Design the long side wall of the box-shaped base under a portal's column; each base has two. Datum: the wall's front end and the top face of the base's bottom plate.

- The wall fills the height between bottom and top plates, 348.4 mm, over the base's length of 2,970 mm.
- The base rests on guide blocks at 300 and 2,100 mm. The column presses on it at 870 and 1,530 mm, with 60 kN in all, shared by both walls.
- Cross walls, 12.7 mm thick, end at 12.7, 430, 880, 1,530, 1,980, 2,700 and 2,970 mm.
- A hand must reach into the bay ahead of 867 mm and the bay behind 1,980 mm; a switch cable enters there too.
- A sheet cover at each end is held by M8 screws, 20 mm from the wall's end, at heights of 34 and 294 mm.
- The same part should serve left and right. The cutting table takes 3 × 1.5 m.
- 120 a year.

Each wall works as a beam on two supports. It carries 15 kN at each column line, 570 mm inside a support, so the moment is 8.6 kN m. In 12.7 mm plate the wall alone has a modulus of 257,000 mm³, which gives 33 MPa before the top and bottom plates help.

That leaves room for hand holes. Two ovals, 220 × 110 mm, sit at 750 and 2,105 mm, each wholly inside its bay. At the front one the moment is 6.8 kN m and the stress about 29 MPa before local bending beside the hole, which leaves a wide margin to the 235 MPa of S235. Rounded ends avoid sharp corners.

The wall is one S235 plate, 2,970 × 348.4 mm, cut flat with no bends. Four M8 threads take the end covers, and the plate is thick enough to tap without welded nuts. All features go straight through, so one part serves both sides.

The part in CadQuery (millimetres):

```python
"""Base side. x runs to the rear and y up; the origin lies 1,200 behind the front end and at mid-height, 174.2 above the bottom plate."""

from math import atan2, cos, degrees, radians, sin
import cadquery as cq


def polar(radius, angle, centre=(0, 0)):
    return (centre[0] + radius * cos(radians(angle)), centre[1] + radius * sin(radians(angle)))


T13 = 12.7
T19 = 19.05
T25 = 25.4
GUIDE_45_TOTAL = 70
BEDDING = 3.175
STACK_45 = T19 + GUIDE_45_TOTAL + 2 * BEDDING
GROUT = 20
BED_TOP = GROUT + T25
BASE_FRONT = -1200
BASE_REAR = 1770
BASE_TOP = 540
BASE_LENGTH, BASE_MID = BASE_REAR - BASE_FRONT, (BASE_REAR + BASE_FRONT) / 2
BASE_Z = BED_TOP + STACK_45
BASE_WEB, BASE_WEB_Z = BASE_TOP - BASE_Z - 2 * T25, (BASE_TOP + BASE_Z) / 2
BASE_OVALS = [(-450, 20), (905, 20)]
HOOD_SCREWS = [(-20, 200), (-20, 460)]


def oval(w, h):
    """An oval of four arcs, w long and h wide."""
    a, b = w / 2, h / 2
    end = 0.8 * b
    flank = (a * a + b * b - 2 * a * end) / (2 * (b - end))
    x, y = polar(end, degrees(atan2(flank - b, a - end)), (a - end, 0))
    return (
        cq.Workplane("XY")
        .moveTo(x, -y)
        .threePointArc((a, 0), (x, y))
        .threePointArc((0, b), (-x, y))
        .threePointArc((-a, 0), (-x, -y))
        .threePointArc((0, -b), (x, -y))
        .close()
    )


hood = [(end + way * u, z - BASE_WEB_Z) for end, way in ((BASE_FRONT, -1), (BASE_REAR, 1)) for u, z in HOOD_SCREWS]
side = (
    cq.Workplane("XY")
    .moveTo(BASE_MID, 0)
    .rect(BASE_LENGTH, BASE_WEB)
    .pushPoints(hood)
    .circle(8 / 2)
    .extrude(T13)
)
opening = oval(220, 110).extrude(T13)
for x, y in BASE_OVALS:
    side = side.cut(opening.translate((x, y, 0)))

result = side
```
